Please design the 13 mm shell of one robot arm joint; we build 80 a year.

Datum: rear end on the axis, x toward the hinge. An 11.97 mm plug fills the first 2.5 mm, with M1.2 threads at z 1.2 (60, 120, 240, 300°) and a 1.5 mm pin there at 90°. A drive of 11.99 mm enters from the rear and stops at z 36.3. Its 3.17 mm lug, toward x, reaches 0.7 mm further, and its M1.2 threads lie at z 33.8 (90, 270°). Keep its cover screws in reach, at z 30.7 (0, 180°). A 4 mm wide connector enters from x at z 3.6 to 6.4.

A 10.3 mm cam turns ahead of the drive; outside its middle 4.3 mm it reaches no higher than z 38.5. The next link hinges at x 3.5, z 40.3: a 6.09 mm long barrel between two 1.99 mm bushes, 50 N on each. It swings 46° both ways. Its flat collar lies 3.2 mm from the hinge and reaches 6.2 mm backward and 2.6 mm forward. A 3 mm wide tongue joins it to the barrel. Two 1.5 mm pegs reach from the barrel into the cam, 3.24 mm from the hinge; with the joint straight they point to the rear, one leaning 10° forward and the other 70° backward.

With a 12 mm drive inside 13 mm, the wall is 0.5 mm. A sunk M1.2 head leaves 0.2 mm of it under the cone, so I use stainless steel 420, turned and bored from bar and then milled.

The bore ends in a shoulder at z 36.3, where it narrows to 10.6 mm for the cam. A 3.2 mm slot takes the drive's lug and sets its angle. It runs out to the tip, since the tongue swings through the wall there when the joint bends forward, and the front peg swings into it lower down, at z 38.9, when the joint bends backward.

Two cheeks, 6.1 mm apart and 1.3 mm thick, hold the hinge in reamed 2 mm holes. Small countersinks leave 1.2 mm to bear, so each bush presses with 50 / (2 × 1.2) = 21 MPa. The nose is bevelled at 45° on both sides, 2.95 mm from the hinge. The collar clears it by 0.25 mm at 45° and still by 0.14 mm at 46°.

Slots of 7 × 13 mm at the rear let the connector in, and windows of 6.6 × 5 mm show the cover screws. The pin's notch is flared, so the tube finds it.

CAD program (CadQuery, mm):

```python
"""Tube."""

import math
import cadquery as cq

HINGE_X, HINGE_Z = 3.5, 40.3
SLIP = 0.03  # of what is only put together
LEAD_IN, LEAD_STEP, EDGE = 0.3, 0.15, 0.1  # a lead-in is 45 degrees, or rises by the step where the wall is thin
MINI_HEAD = 1.8
MINI_CLEAR = 1.3
MINI_SUNK = 0.05
TUBE_D, TUBE_BORE = 13, 12
TUBE_TIP, BEVEL = 2.3, 2.95  # from the hinge to the tube's tip, and to its two 45 degree faces
BACK_WALL_Z = 35.7
REAR_SLOT_W, REAR_SLOT_L = 7, 13
WINDOW_Z, WINDOW_L, WINDOW_W, WINDOW_R = 29.2, 5, 6.6, 1.1
TUBE_SCREW_Z, TUBE_SCREW_ANGLES = 1.2, (60, 120, 240, 300)
DRIVE_SCREW_Z, DRIVE_SCREW_ANGLES = 33.8, (90, 270)
OIL_HOLE_D, OIL_HOLE_X, OIL_HOLE_Z = 0.7, -1.5, 37.8
PIVOT_D, PIVOT_RECESS_W, PIVOT_RECESS_Y = 2, 2.4, 4.35
CAM_ROOM_D, CAM_ROOM_Z, MOUTH_Z = 10.6, 38.8, 38.6
CHEEK_GAP, CHEEK_FROM, CHEEK_TO, CHEEK_R = 6.1, 1.2, 5.55, 0.8
TONGUE_SLOT_W, TONGUE_SLOT_Z = 3.2, 35.2  # it also clocks the drive
PIVOT_SPOT_D, PIVOT_SPOT_ANGLE = 2.3, 118
PIN_D = 1.5
PIN_ANGLE = 90
SHIM_T = 0.2
CAM_BACK = -3.8
DRIVE_FRONT = HINGE_Z + CAM_BACK - SHIM_T


def radial(radius, z, angles):
    """Places round the z axis whose own z points outward."""
    return [cq.Location((0, 0, 0), (0, 0, 1), angle) * cq.Location((radius, 0, z), (0, 1, 0), 90) for angle in angles]


def section(*points):
    """A half section, as (radius, z) corners, for revolving about z."""
    return cq.Workplane("XZ").polyline(points).close()


def mini_countersink(sunk=MINI_SUNK):
    """Clearance hole and seat of an M1.2 countersunk screw in a thin wall, from the wall's face down."""
    cone = (MINI_HEAD - MINI_CLEAR) / 2 + sunk
    return section(
        (0, 0), (MINI_HEAD / 2 + sunk, 0), (MINI_CLEAR / 2, -cone), (MINI_CLEAR / 2, -1), (0, -1)
    ).revolve(360, (0, 0, 0), (0, 1, 0))


def nose_outline():
    """The tube's front as seen along the hinge, from the back wall to the hinge side: (x, z)."""
    tip, slant, out = HINGE_Z + TUBE_TIP, BEVEL * math.sqrt(2), TUBE_D / 2 + 1
    return [(-out, BACK_WALL_Z), (HINGE_X - slant + BACK_WALL_Z - HINGE_Z, BACK_WALL_Z), (HINGE_X - slant + TUBE_TIP, tip),
            (HINGE_X + slant - TUBE_TIP, tip), (out, HINGE_Z + slant + HINGE_X - out)]


def mouth(height):
    """The opening in the tube's front: the cam's room, less the two cheeks."""
    y = math.sqrt((CAM_ROOM_D / 2) ** 2 - CHEEK_FROM**2)
    return (
        cq.Workplane("XY", origin=(0, 0, MOUTH_Z))
        .moveTo(CHEEK_FROM, y)
        .threePointArc((-CAM_ROOM_D / 2, 0), (CHEEK_FROM, -y))
        .lineTo(CHEEK_FROM, -CHEEK_GAP / 2)
        .lineTo(CHEEK_TO, -CHEEK_GAP / 2)
        .lineTo(CHEEK_TO, CHEEK_GAP / 2)
        .lineTo(CHEEK_FROM, CHEEK_GAP / 2)
        .close()
        .extrude(height)
        .edges("|Z")
        .fillet(CHEEK_R)
    )


def notch():
    """The flared notch for the cap's pin, across the tube and along it."""
    half = (PIN_D + SLIP) / 2
    flare = (
        cq.Workplane("YZ")
        .polyline([(-half - LEAD_IN, 0), (half + LEAD_IN, 0), (half, LEAD_IN), (-half, LEAD_IN)])
        .close()
        .extrude(TUBE_D)
    )
    return (
        cq.Workplane("YZ")
        .slot2D(2 * (TUBE_SCREW_Z + EDGE) + 2 * half, 2 * half, 90)
        .extrude(TUBE_D)
        .union(flare)
    )


tip = HINGE_Z + TUBE_TIP

# The bore is 12 H7; the drive stops on its shoulder.
tube = section(
    (TUBE_BORE / 2 + LEAD_STEP, 0), (TUBE_D / 2, 0), (TUBE_D / 2, tip), (0, tip), (0, CAM_ROOM_Z), (CAM_ROOM_D / 2, CAM_ROOM_Z),
    (CAM_ROOM_D / 2, DRIVE_FRONT), (TUBE_BORE / 2, DRIVE_FRONT), (TUBE_BORE / 2, LEAD_IN)
).revolve(360, (0, 0, 0), (0, 1, 0))

nose = nose_outline()
tube = tube.cut(section(*nose, (nose[-1][0], tip + 1), (nose[0][0], tip + 1)).extrude(TUBE_D, both=True))
tube = tube.cut(mouth(tip - MOUTH_Z))

cheek_lead_in = (
    cq.Workplane("YZ")
    .polyline([(-CHEEK_GAP / 2, tip - LEAD_IN), (CHEEK_GAP / 2, tip - LEAD_IN),
               (CHEEK_GAP / 2 + LEAD_IN, tip), (-CHEEK_GAP / 2 - LEAD_IN, tip)])
    .close()
    .extrude(CHEEK_TO)
)
tongue_slot = (
    cq.Workplane("YZ", origin=(0, 0, TONGUE_SLOT_Z + TUBE_D / 2))
    .rect(TONGUE_SLOT_W, TUBE_D)
    .extrude(TUBE_D)
    .edges("|X")
    .fillet(WINDOW_R)
)
rear_slot = cq.Workplane("XY").box(2 * TUBE_D, REAR_SLOT_W, 2 * REAR_SLOT_L).edges("|X").fillet(WINDOW_R)
window = (
    cq.Workplane("XY", origin=(0, 0, WINDOW_Z))
    .box(2 * TUBE_D, WINDOW_W, WINDOW_L)
    .edges("|X")
    .fillet(WINDOW_R)
)
tube = tube.cut(cheek_lead_in).cut(tongue_slot).cut(rear_slot).cut(window)

for side in (1, -1):
    recess = (
        cq.Workplane("XZ")
        .workplane(offset=side * PIVOT_RECESS_Y)
        .center(HINGE_X + PIVOT_RECESS_W / 2, HINGE_Z)
        .slot2D(2 * PIVOT_RECESS_W, PIVOT_RECESS_W)
        .extrude(side * TUBE_D / 2)
    )
    tube = tube.cut(recess)

pivot_hole = cq.Workplane("XZ").moveTo(HINGE_X, HINGE_Z).circle(PIVOT_D / 2).extrude(TUBE_D, both=True)
oil_hole = cq.Workplane("XZ").moveTo(OIL_HOLE_X, OIL_HOLE_Z).circle(OIL_HOLE_D / 2).extrude(TUBE_D, both=True)
tube = tube.cut(pivot_hole).cut(oil_hole)

spot_depth = PIVOT_SPOT_D / 2 / math.tan(math.radians(PIVOT_SPOT_ANGLE / 2))
for side in (1, -1):
    spot = cq.Solid.makeCone(
        PIVOT_SPOT_D / 2, 0, spot_depth,
        cq.Vector(HINGE_X, side * PIVOT_RECESS_Y, HINGE_Z), cq.Vector(0, -side, 0),
    )
    tube = tube.cut(cq.Workplane(obj=spot))

tube = tube.cut(notch().rotate((0, 0, 0), (0, 0, 1), PIN_ANGLE))

screw_hole = mini_countersink().val()
for place in (*radial(TUBE_D / 2, TUBE_SCREW_Z, TUBE_SCREW_ANGLES), *radial(TUBE_D / 2, DRIVE_SCREW_Z, DRIVE_SCREW_ANGLES)):
    tube = tube.cut(cq.Workplane(obj=screw_hole.moved(place)))

result = tube
```
